A robot's wrist body swings ±130° in a fork. On one side it needs a pivot, and the shaft that drives the tool passes through that same pivot.

Distances run outward from the wrist centre along the pivot axis, mm:
- Wrist body: face at 30, bore 34 in diameter behind it, four M3 threads 7 deep on a 41 circle.
- Fork: bore 61 from 41 outward, then a 50 × 65 × 7 ball bearing from 42.7 to 49.7.
- Drive shaft, 8 in diameter, up to 4,650 rpm: ball bearings 8 × 19 × 6 at 24–30 and 44–50, and a lip seal 8 × 16 × 7 at 35–42 that keeps the body's grease in.
- A shaft collar starts at 50; nothing fixed may pass that plane.
- Radial load up to 1.8 kN in a crash.

One per robot, 300 a year.

Three round fits must share one axis: the body's bore, the fork's bearing and the shaft's bearings. One turned piece holds them all. C45 steel gives the pressed bearing seats a firm wall.

A 34 mm spigot centres it in the body and takes the radial load, so the four M3 screws only clamp. A 54 mm flange passes the fork's 61 mm bore and ends in a shoulder at 42.7 mm, where the bearing's inner ring seats on a 50.01 mm journal.

Inside, a 19 mm seat at each end takes a shaft bearing, with the seal's 16 mm bore between them. A 13 mm shoulder stops the seal from sliding inward.

The screws lie under the journal, so their heads are sunk 10 mm from the end face. That leaves 10 mm of grip, and 6 mm of an M3 × 16 in the body. About 1.5 mm of steel remains between each counterbore and the journal.

CAD program (CadQuery, mm):

```python
"""Trunnion."""

import cadquery as cq

CLEARANCE = {2: 2.4, 3: 3.4, 4: 4.5, 5: 5.5, 6: 6.6, 8: 9, 10: 11, 12: 13.5, 14: 15.5}
LEAD, SLIP = 0.5, 0.04  # SLIP comes off a spigot's diameter
BALL_D = 19
BALL_W = 6
MITRE_SEAL_D = 16
MITRE_SEAL_AT = 35
SEAL_SHOULDER = 13
SUPPORT_BORE = 50
SUPPORT_W = 7
SUPPORT_FLOAT = 0.3
FORK_Y = 50
WRIST_Y = 30
INNER_BALL = 24
OUTER_BALL = 44
TRUNNION_D = 34
TRUNNION_CIRCLE = 41

SUPPORT_Y = FORK_Y - SUPPORT_FLOAT - SUPPORT_W
SLEEVE_END = OUTER_BALL + BALL_W
SEAT_R, JOURNAL_R = (BALL_D - 0.01) / 2, (SUPPORT_BORE + 0.01) / 2  # M7 and k5: these rings are pressed
OUTER_SEAT = [
    (SEAT_R + 0.3, SLEEVE_END),
    (SEAT_R, SLEEVE_END - 0.3),
    (SEAT_R, OUTER_BALL),
    (MITRE_SEAL_D / 2 + 0.4, OUTER_BALL),
    (MITRE_SEAL_D / 2, OUTER_BALL - 1.2),
    (MITRE_SEAL_D / 2, MITRE_SEAL_AT),
    (SEAL_SHOULDER / 2, MITRE_SEAL_AT),
]  # with the shaft seal's bore, H8
INNER_SEAT = [
    (SEAT_R + 0.3, INNER_BALL),
    (SEAT_R, INNER_BALL + 0.3),
    (SEAT_R, INNER_BALL + BALL_W),
    (8, INNER_BALL + BALL_W),
    (8, INNER_BALL + BALL_W + 1),
    (SEAL_SHOULDER / 2, INNER_BALL + BALL_W + 1),
]
BALL_SEATS = OUTER_SEAT + INNER_SEAT[::-1]
TRUNNION_OUTSIDE = [
    ((TRUNNION_D - SLIP) / 2 - LEAD, INNER_BALL),
    ((TRUNNION_D - SLIP) / 2, INNER_BALL + LEAD),
    ((TRUNNION_D - SLIP) / 2, WRIST_Y),
    (27, WRIST_Y),
    (27, SUPPORT_Y),
    (JOURNAL_R, SUPPORT_Y),
    (JOURNAL_R, SLEEVE_END - LEAD),
    (JOURNAL_R - LEAD, SLEEVE_END),
]

trunnion = (
    cq.Workplane("XZ")
    .polyline(TRUNNION_OUTSIDE + BALL_SEATS)
    .close()
    .revolve(360, (0, 0, 0), (0, 1, 0))
    .faces(">Z")
    .workplane(origin=(0, 0, SLEEVE_END))
    .polarArray(TRUNNION_CIRCLE / 2, 45, 360, 4)
    .cboreHole(CLEARANCE[3], 6, SLEEVE_END - WRIST_Y - 10)
)

result = trunnion
```
